A carrier's rubber track is tightened by pushing its rear wheel bogie backwards. Each of the bogie's two bearing blocks has a screw, and the part wanted here holds that screw under a steel beam. Distances run forward from the block's front face with a new track.

- Beam: flat underside, 12.7 mm above the screw's axis.
- Screw: M12 × 120, its tip at 0 and its head at 120. It pushes with up to 3 kN.
- Lock nut: 10.8 thick, on the front of the part.
- Block travel: 30 forward, 20 rearward. The screw head follows it rearward.
- Bogie stop: a 30 mm polyurethane buffer rises against a flat face 25.4 below the beam. Its centre is at 66, moving to 46 as the track wears.
- Exposed to mud.
- 8,000 a year.

The screw's axis lies halfway between the beam and the buffer's stop face. A plain 25.4 mm square bar therefore gives both levels without milling, and its flat top welds straight to the beam. S235 is ample.

The bar runs from 32 to 84. The rear end stays 2 mm clear of the block at its foremost, and with the screw fully advanced its head is still 5 mm from the lock nut. At 52 mm long, the underside also meets nearly the whole buffer from a new track to a worn one.

Only the front 22 mm is tapped M12. At 3 kN the thread sees about 3,000 / (π × 10.1 × 11) = 9 MPa in shear. The remaining 30 mm is drilled 13 mm, which saves deep tapping and leaves the screw free.

The part in OpenSCAD (millimetres):

```openscad
// Tension lug. A square bar under the beam, tapped at its front end. The rear bogie's rebound buffer meets its underside wherever the track is set.
// z runs rearward from the bar's front end, which lies 84 ahead of the block's front face with a new track.

$fn = 96;

// the lug
TENSION_BAR = 25.4;
TENSION_LUG_L = 52;
TENSION_THREAD_L = 22;
TENSION_CLEAR = 13;

eps = 0.01;

module lug() {
    difference() {
        translate([-TENSION_BAR / 2, -TENSION_BAR / 2, 0])
            cube([TENSION_BAR, TENSION_BAR, TENSION_LUG_L]);
        translate([0, 0, -eps])
            cylinder(r = 6, h = TENSION_LUG_L + 2 * eps);
        translate([0, 0, TENSION_THREAD_L])
            cylinder(d = TENSION_CLEAR, h = TENSION_LUG_L);
    }
}

lug();
```
